- Stands still inside a conveyor roller's end: centres the bearing's inner ring on a fixed steel sleeve, spaces the roller from the frame and keeps dust out.
- Depths run from the roller's end face, inward.
- Sleeve: 10 mm outside diameter; it must slide through by hand.
- Bearing: bore 12 mm, from 4 to 12 mm deep; inner ring 17.1 mm across.
- Frame: a flat face 5.2 mm outside the datum. The roller needs 0.3 to 1 mm of total end play, shared by its two ends.
- The turning cup has a collar 32 mm across, its top 1.5 mm deep, then a groove out to 37 mm diameter and 6 mm deep.
- More than 8 mm from the axis, leave 3 mm free beside the frame for a connector hook.
- Load 172 N, radial. 43,200 a year, from a two-part mould without slides.

Four jobs in one small round part point to a PA6 moulding, parted at the shield's rim.

The spigot is 12.08 mm, a light press in the ring. Behind the ring a bead of 12.5 mm springs out, and holds when the press has relaxed. The bead can be stripped from the mould without a slide, because the long core pin leaves first and lets the spigot give. The bore starts at 10.4 mm: pressing closes it a little, and the sleeve still slides.

The 14 mm hub meets only the inner ring. It stands 4.7 mm out of the roller, which leaves 0.5 mm to the frame at each end, just under 1 mm in total.

Against dust, a shield 36 mm across covers the bearing, and its lip dips 4 mm into the cup's groove. The gap is 0.5 mm, and 0.37 mm where the chamfer inside the lip passes the collar's top edge, so nothing rubs. The shield is a shallow cone only 1.2 mm high at the hub. Even with the end play taken up, 3.5 mm stays free for the hook.

The part in OpenSCAD (millimetres):

```openscad
// Bushing. Carries the inner ring on the spacer sleeve and spaces the roller from the web; the tube ends at z = 0.

$fn = 96;

PRESS = 0.08;  // on the diameter
LEAD_IN = 0.5;
SPACER_D = 10;  // drawn precision tube to EN 10305-2
BEARING_BORE = 12;
BEARING_D = 28;
BEARING_W = 8;
BEARING_DEPTH = 4;  // from the tube's end to the bearing's face
BEARING_BACK = -BEARING_DEPTH - BEARING_W;
WALL = 2;
ROOT_CHAMFER = 0.5;
SHOULDER_CHAMFER = 0.2;
DRAFT = 1;
BORE_DRAFT = 0.5;
BUSH_BORE = SPACER_D + 0.4;  // closes by 0.1 to 0.25 in the inner ring and still slides on the sleeve
BUSH_SPIGOT_D = BEARING_BORE + PRESS;  // without draft: takes the 6001's inner ring
BUSH_BEAD_D = BEARING_BORE + 0.5;  // springs out behind the inner ring, and holds when the press has crept
BUSH_BEAD_Z = BEARING_BACK - 0.4;
BUSH_LEAD_L = 2;
BUSH_TIP = BUSH_BEAD_Z - BUSH_LEAD_L;
BUSH_TIP_D = BEARING_BORE - 0.3;
BUSH_TIP_LAND = 0.5;
BUSH_WAIST = BUSH_TIP + LEAD_IN;
BUSH_HUB_D = 14;
BUSH_HUB_H = 4.7;  // leaves a roller about 1 of end play in its lane
SHIELD_D = 36;
SHIELD_T = 1.5;
SHIELD_RIM_H = 0.5;
SHIELD_CROWN_H = 1.2;  // lets a hook pass between shield and web
SHIELD_LIP_DEPTH = 4;
LABYRINTH_GAP = 0.5;
CUP_SLEEVE_D = BEARING_D + 2 * WALL;

// How far a moulded wall leans over its depth.
function taper(depth, draft = DRAFT) = depth * tan(draft);

// The point at a distance from one point towards another.
function toward(from, to, distance) = from + distance * (to - from) / norm(to - from);

// The two points that replace a corner, each at the chamfer's length along its edge.
function chamfer(before, corner, after, length) =
    [toward(corner, before, length), toward(corner, after, length)];

crown = SHIELD_CROWN_H;
shoulder = -BEARING_DEPTH;
mouth = BUSH_HUB_H - LEAD_IN;
bore_r = BUSH_BORE / 2;
spigot_r = BUSH_SPIGOT_D / 2;
hub_r = BUSH_HUB_D / 2;
shield_r = SHIELD_D / 2;
lip_r = CUP_SLEEVE_D / 2 + LABYRINTH_GAP;
lip_l = SHIELD_RIM_H + SHIELD_LIP_DEPTH;

// Corners along the underside of the shield and down to the spigot
lip_end = [lip_r + taper(lip_l - SHIELD_T), -SHIELD_LIP_DEPTH];
lip_root = [lip_r, SHIELD_RIM_H - SHIELD_T];
hub_root = [hub_r + taper(crown - SHIELD_T - shoulder), crown - SHIELD_T];
hub_end = [hub_r, shoulder];
spigot_root = [spigot_r, shoulder];
spigot_end = [spigot_r, BEARING_BACK];

module profile() {
    polygon([
        [bore_r + LEAD_IN, BUSH_HUB_H],
        [hub_r - taper(BUSH_HUB_H - crown), BUSH_HUB_H],
        [hub_r, crown + ROOT_CHAMFER],
        [hub_r + ROOT_CHAMFER, crown],
        [shield_r, SHIELD_RIM_H],
        [shield_r - taper(lip_l), -SHIELD_LIP_DEPTH],
        lip_end,
        each chamfer(lip_end, lip_root, hub_root, ROOT_CHAMFER),
        each chamfer(lip_root, hub_root, hub_end, ROOT_CHAMFER),
        hub_end,
        each chamfer(hub_end, spigot_root, spigot_end, SHOULDER_CHAMFER),
        spigot_end,
        [BUSH_BEAD_D / 2, BUSH_BEAD_Z],
        [BUSH_TIP_D / 2, BUSH_TIP],
        [BUSH_TIP_D / 2 - BUSH_TIP_LAND, BUSH_TIP],
        [bore_r, BUSH_WAIST],
        [bore_r + taper(mouth - BUSH_WAIST, BORE_DRAFT), mouth],
    ]);
}

module bushing() {
    rotate_extrude() profile();
}

bushing();
```
